Rear half of the holder for a small camera that tilts in a quadcopter's nose, from level to 45 degrees down. Origin on the tilt axis, x across, y rearward, z up; mm.

- Front half: oval rim 15.4 x 12.6 at y = 0, to which this half is glued. Its round collars, 5 across on the tilt axis, stand past the rim out to x = ±7.8.
- Camera plate 8 x 8, back face at y = 1.5. This half must keep it from moving back.
- The camera's flat cable, 6 wide, leaves upward at the rim.
- Fixed stops in the nose. Level: a ledge 0.95 below the axis, from y = 8.35 to 9.45. Tilted: two ribs 1.2 wide at x = ±4.3, undersides 7.46 above the axis, from y = 4.6 to 7.6.
- Thumb load: 15 N across the lens face, 6.8 ahead of the axis.
- 100,000 a year.

Both stops lie behind the axis, so this half carries the lugs that meet them. There are two, at x = ±4.3, reaching to y = 9.6. They are 1.9 mm thick and centred on the axis, so their undersides lie on the ledge exactly when the camera is level. At 45 degrees their tips meet the ribs above.

The thumb makes 15 x 6.8 = 102 N mm. Shared by two lugs 2.2 mm wide, that bends each with about 23 N mm at its root, or 23 / 1.32 = 17 MPa. ABS yields at about 42 MPa.

The rest is a shallow oval dome with a 1.0 mm wall. Two upright ribs inside reach forward to y = 1.5 and back the camera plate. A notch in the top of the rim, 6.4 x 0.6 mm, lets the cable out, and round cut-outs clear the collars.

It is an injection moulding in ABS, parted at the rim.

CAD program (FreeCAD, mm):

```python
"""Camera back."""

import FreeCAD as App
import Part
from FreeCAD import Vector

WALL = 1.2
PLAY = 0.2  # on each side of the cable in its notch
HOLDER_BACK = [(0, 7.7, 6.3), (2, 7.55, 6.1), (3.8, 7, 5.5), (5.2, 5.8, 4.5)]
HOLDER_WALL = 1.0
TRUNNION_COLLAR_D = 5
LUG_X, LUG_LENGTH, LUG_WIDTH, LUG_THICKNESS = 4.3, 9.6, 2.2, 1.9
SENSOR_HALF_DEPTH = 1.5
FLEX_WIDTH = 6
FLEX_NOTCH = 0.6


def block(xs, ys, zs):
    return Part.makeBox(
        abs(xs[1] - xs[0]), abs(ys[1] - ys[0]), abs(zs[1] - zs[0]), Vector(min(xs), min(ys), min(zs))
    )


def pin(start, end, d):
    """A cylinder from one point to another."""
    way = Vector(*end) - Vector(*start)
    return Part.makeCylinder(d / 2, way.Length, Vector(*start), way)


def holder_body(wall=0.0):
    rows = [list(row) for row in HOLDER_BACK]
    if wall:
        rows = [[y - wall * k / 3, a - wall, b - wall * (1 - k / 12)] for k, (y, a, b) in enumerate(rows)]
        rows[0][0] = -0.3
    wires = []
    for y, a, b in rows:
        ellipse = Part.Ellipse(Vector(a, y, 0), Vector(0, y, b), Vector(0, y, 0))
        wires.append(Part.Wire(ellipse.toShape()))
    return Part.makeLoft(wires, True, False, False, 8)


def lug_profile(x, y, width, thickness):
    corners = [(-1, -1), (1, -1), (1, 1), (-1, 1), (-1, -1)]
    return Part.makePolygon([Vector(x + i * width / 2, y, k * thickness / 2) for i, k in corners])


def make_camera_back():
    """Closes the holder, presses on the sensor and carries the two stop lugs; the flex leaves by a notch in its rim."""
    back = HOLDER_BACK[-1][0]
    ribs = [
        block((side * 2.8, side * (2.8 + WALL)), (SENSOR_HALF_DEPTH, back), (-7, 7))
        for side in (1, -1)
    ]
    cover = holder_body().cut(holder_body(HOLDER_WALL).cut(ribs))
    for side in (1, -1):
        profiles = [
            lug_profile(side * LUG_X, y, LUG_WIDTH + more, LUG_THICKNESS + more)
            for y, more in ((LUG_LENGTH, 0), (back - 0.5, 0.1))
        ]
        cover = cover.fuse(Part.makeLoft(profiles, True, True))
        cover = cover.cut(pin((side * 5.6, 0, 0), (side * 9, 0, 0), TRUNNION_COLLAR_D + 0.1))
    return cover.cut(block((-FLEX_WIDTH / 2 - PLAY, FLEX_WIDTH / 2 + PLAY), (0, FLEX_NOTCH), (0, 8)))


result = make_camera_back()
Part.show(result)
```
